Please design the pivot block that hangs under a sliding cart and holds the top of a lifting link. A wheelchair has four, so eight a year.

Take the pivot axis as datum. The cart's flat underside is 26 mm above it, with two countersunk holes for M6 screws, 14 mm before and behind the axis, in line with the block's middle. The link turns on a shoulder screw: shoulder 16 × 20, thread M12 × 18. Its bush is 17 long and needs 0.1 mm of play on each side. The link swings about 33° in all, close beside the block.

On stairs one link may carry its pair's whole load: it then pushes with 2.4 kN lengthwise and 1.4 kN upward. The place is dry but dusty.

The upward push presses the block on the cart, so the screws resist sliding and tipping. About the foot's end, tipping puts (2.4 kN × 26 − 1.4 kN × 22) / 36 = 0.9 kN on the far M6. The link pushes beside the block, which adds about 0.5 kN. Threads 14 deep in aluminium suit that. 6061 plate milled from both sides is enough; the M6 threads take a third clamping, with the foot up.

The foot is 44 long, which leaves 8 mm beyond each screw's axis. The lower end is a half round of radius 22 about the pivot. The block is 22 thick: a 16 mm seat 2.8 deep takes the end of the shoulder, and 19.2 mm remain for the 18 mm thread.

The seat's depth also sets the play, since 20 − 2.8 leaves 17.2 for the 17 mm bush. The shoulder bottoms in the seat, so the screw can be tightened fully while the link stays free.

The part in FreeCAD (millimetres):

```python
"""Cart lug, drawn upside down: y points down from the pivot axis, and the foot at -y lies against the cart."""

import FreeCAD as App
import Part
from FreeCAD import Vector

PITCH = {3: 0.5, 4: 0.7, 5: 0.8, 6: 1, 8: 1.25, 10: 1.5, 12: 1.75}  # ISO 261 coarse threads
CROSS_Z = 361
CARRIAGE_H = 30
CART_T = 8
CART_PAD = 8
CART_Z = CROSS_Z - CARRIAGE_H - CART_PAD - CART_T
LINK_BUSH = (16, 18, 17, 24, 1)
LINK_PLAY = 0.1
LINK_PIN, LINK_PIN_L = 16, 20
LINK_PIN_SEAT = LINK_PIN_L - LINK_BUSH[2] - 2 * LINK_PLAY
UPPER_PIVOT_Z = 289
LUG_W, LUG_T, LUG_SCREW_X = 44, 22, 14
Y, Z = Vector(0, 1, 0), Vector(0, 0, 1)


def both(size):
    return (-size, size)


def drill(point, way, d, depth):
    """The cutter for a round hole at a point, into a face that looks along way."""
    return Part.makeCylinder(d / 2, depth, point, way * -1)


def tap(point, way, m, depth, spare=3):
    """A blind thread, with the core hole so many pitches deeper and the drill's point."""
    core, floor = round(m - PITCH[m] + 0.01, 1), depth + spare * PITCH[m]
    thread = drill(point, way, m, depth)
    core_hole = drill(point, way, core, floor)
    tip = Part.makeCone(core / 2, 0, 0.3 * core, point - way * floor, way * -1)
    return thread.multiFuse([core_hole, tip]).removeSplitter()


def lug(width, thick, high, hole, screw, screw_x, depth, shoulder=None):
    """A pivot block: the shoulder screw goes in along z, and the foot stands on y = -high. Under a seat for the shoulder the hole is tapped; a plain one is reamed."""
    r, z = width / 2, -thick / 2
    left, right = Vector(-r, 0, z), Vector(r, 0, z)
    foot_left, foot_right = Vector(-r, -high, z), Vector(r, -high, z)
    profile = Part.Wire([
        Part.LineSegment(left, foot_left).toShape(),
        Part.LineSegment(foot_left, foot_right).toShape(),
        Part.LineSegment(foot_right, right).toShape(),
        Part.Arc(right, Vector(0, r, z), left).toShape(),
    ])
    block = Part.Face(profile).extrude(Vector(0, 0, thick))

    top = Vector(0, 0, thick / 2)
    block = block.cut(drill(top, Z, hole, thick))
    if shoulder:
        block = block.cut(drill(top, Z, *shoulder))
    for x in both(screw_x):
        block = block.cut(tap(Vector(x, -high, 0), Y * -1, screw, depth, spare=2))
    return block


def make_cart_lug():
    return lug(LUG_W, LUG_T, CART_Z - UPPER_PIVOT_Z, 12, 6, LUG_SCREW_X, 14, (LINK_PIN, LINK_PIN_SEAT))


result = make_cart_lug()
Part.show(result)
```
